Above the rear door of a compressor cabinet, a fixed panel closes the wall up to the roof. Positions are from the middle of its lower edge, depths from the outer face.
- The corner posts stand 656 mm apart. The roof's eaves are 236 mm up, and the door's top edge is 5 mm below.
- Behind the opening each post has a flat strip, 25 mm deep and 24 mm wide. Tapping screws of 4.8 mm come through it from inside, 314 mm to each side, 36 and 156 mm up.
- The door's two latches hook behind this panel. Their cams are 19 mm wide, 160 mm to each side, reach 12 mm above the lower edge and lie just over 25 mm deep. Allow 50 N outward on each, an estimate.
- A sound-damping pad, 600 x 205 x 20 mm, is glued inside.
- Workshop air, up to 40 °C; the panel should come off only from inside.
- 400 a year.

Folding all four edges of a 1.2 mm sheet gives a shallow pan, 652 x 235 mm. It is stiff enough for a cover and needs only laser and brake. The width leaves 2 mm to each post.

The two sides are 25 mm deep and turned inward by 22 mm. These lips lie flat on the posts' strips and hold the screws in 3.7 mm pilot holes. The screws are driven from inside, so nobody can take the panel off while the doors are locked.

The lower edge is also 25 mm deep, with an 18 mm lip turned up. The latch cams reach 12 mm behind it, so the door is held by a folded edge and needs no separate catch plates. The top edge is a plain fold of 20 mm.

The lips leave an opening of 652 - 2 x 22 = 608 mm by about 216 mm, so the 600 x 205 mm pad goes in flat.

CAD program (build123d, mm):

```python
"""Rear panel."""

import math
from build123d import *

UP = (0, 0, 1)
BOTH = (-1, 1)
HOME = Location()
CUT = Mode.SUBTRACT
SHEET_PILOT = 3.7
CAB_L = 900
EAVES_Z = 1385
POST_FRONT = 122
PANEL_T = 1.2
PANEL_DEPTH = 25
PANEL_GAP = 2
PANEL_SCREW_IN = 14
FRONT_W = CAB_L - 2 * (POST_FRONT + PANEL_GAP)
FRONT_SEAM_Z = 1149
FRONT_SCREW_Z = (1185, 1305)


def rounded_path(points, radii, closed=False):
    """Lines from point to point, with an arc at each corner that has a radius."""
    points, corners = [Vector(p) for p in points], []
    for k, (p, radius) in enumerate(zip(points, radii)):
        if not radius:
            corners.append((p, None, p))
            continue
        back, on = (points[k - 1] - p).normalized(), (points[(k + 1) % len(points)] - p).normalized()
        half = math.acos(back.dot(on)) / 2
        leg = radius / math.tan(half)
        corners.append((p + back * leg, p + (back + on).normalized() * (radius / math.sin(half) - radius), p + on * leg))
    edges = []
    for k, (start, middle, end) in enumerate(corners):
        if middle is not None:
            edges.append(Edge.make_three_point_arc(start, middle, end))
        following = corners[(k + 1) % len(corners)][0]
        if (closed or k < len(corners) - 1) and (following - end).length > 1e-6:
            edges.append(Edge.make_line(end, following))
    return edges


def outline(points):
    """A closed outline in XY from (x, y) or (x, y, corner radius)."""
    return Wire(rounded_path([p[:2] for p in points], [p[2] if len(p) > 2 else 0 for p in points], closed=True))


def bosses(d, starts, direction, length, mode=Mode.ADD):
    add([Solid.make_cylinder(d / 2, length, Plane(Vector(p), z_dir=direction)) for p in starts], mode=mode)


def round_bar(d, z0, z1, centres=((0, 0),), mode=Mode.ADD):
    bosses(d, [(x, y, min(z0, z1)) for x, y in centres], UP, abs(z1 - z0), mode)


def holes(d, z0, z1, centres=((0, 0),)):
    round_bar(d, z0, z1, centres, CUT)


def bent_section(points, t, r=None):
    """The section of a folded sheet: the points run along one face, the metal lies to their left, r is the inside radius."""
    r, points = r or t, [Vector(p) for p in points]
    normals = [Vector(UP).cross((b - a).normalized()) for a, b in zip(points, points[1:])]
    far = [p + (a + b) * (t / (1 + a.dot(b))) for p, a, b in zip(points, normals[:1] + normals, normals + normals[-1:])]
    lefts = [a.cross(b).Z > 0 for a, b in zip(normals, normals[1:])]
    near_side = rounded_path(points, [0, *(r + t if left else r for left in lefts), 0])
    far_side = rounded_path(far, [0, *(r if left else r + t for left in lefts), 0])
    return Wire([*near_side, Edge.make_line(points[-1], far[-1]), *far_side[::-1], Edge.make_line(far[0], points[0])])


def tray(length, width, t, walls, pierced=(), place=HOME):
    """A folded sheet, length x width outside, its face on z = 0, inside radius t, corners relieved.
    walls: {side: (height, lip)} for "+x", "+y", "-x", "-y"; a lip folds inward, a negative one outward."""
    bend = 2 * t
    sides = ("+x", "+y", "-x", "-y")
    reach = dict(zip(sides, (length / 2, width / 2) * 2))
    flat = {s: reach[s] - bend * (s in walls) for s in sides}
    plate = outline([(-flat["-x"], -flat["-y"]), (flat["+x"], -flat["-y"]), (flat["+x"], flat["+y"]), (-flat["-x"], flat["+y"])])
    solids = [Solid.extrude(Face(plate, list(pierced)), (0, 0, t))]
    for side, (height, lip) in walls.items():
        k, u = sides.index(side), reach[side]
        beside = sides[k - 1], sides[(k + 1) % 4]
        line = [(u - bend, 0), (u, 0), (u, height - t * (lip < 0))] + [(u - lip, height - t * (lip < 0))] * bool(lip)
        wall = Solid.extrude(Plane.XZ.offset(flat[beside[0]]) * Face(bent_section(line, t)), (0, flat[beside[0]] + flat[beside[1]], 0))
        for sign, other in zip(BOTH, beside):
            if other in walls:  # the wall runs on to close the corner
                wall += Solid.make_box(t, t - 0.2, height - bend * (1 + bool(lip)), Plane((u - t, sign * flat[other] - (t - 0.2) * (sign < 0), bend)))
                if side[1] == "y" and lip > 0 and walls[other][1] > 0:  # its lip stops short of the punch that folds the next wall
                    notch = height + 40
                    wall -= Solid.make_box(lip + 1, notch, bend, Plane((u - lip, sign * reach[other] - notch * (sign > 0), height - bend)))
        solids.append(Rot(0, 0, 90 * k) * wall)
    add([place * s for s in solids])


def upper_panel(width, seam_z, screw_zs, pierced=()):
    """A fixed panel with its lower edge on y = 0; the latches catch behind its lower lip."""
    height = EAVES_Z - 1 - seam_z
    walls = {"+x": (PANEL_DEPTH, 22), "-x": (PANEL_DEPTH, 22), "-y": (PANEL_DEPTH, 18), "+y": (PANEL_DEPTH - 5, 0)}
    tray(width, height, PANEL_T, walls, [Pos(0, -height / 2) * w for w in pierced], Pos(0, height / 2))
    holes(SHEET_PILOT, PANEL_DEPTH - PANEL_T, PANEL_DEPTH, [(s * (width / 2 + PANEL_GAP - PANEL_SCREW_IN), z - seam_z) for s in BOTH for z in screw_zs])


with BuildPart() as panel:
    upper_panel(FRONT_W, FRONT_SEAM_Z, FRONT_SCREW_Z)

result = panel.part
```
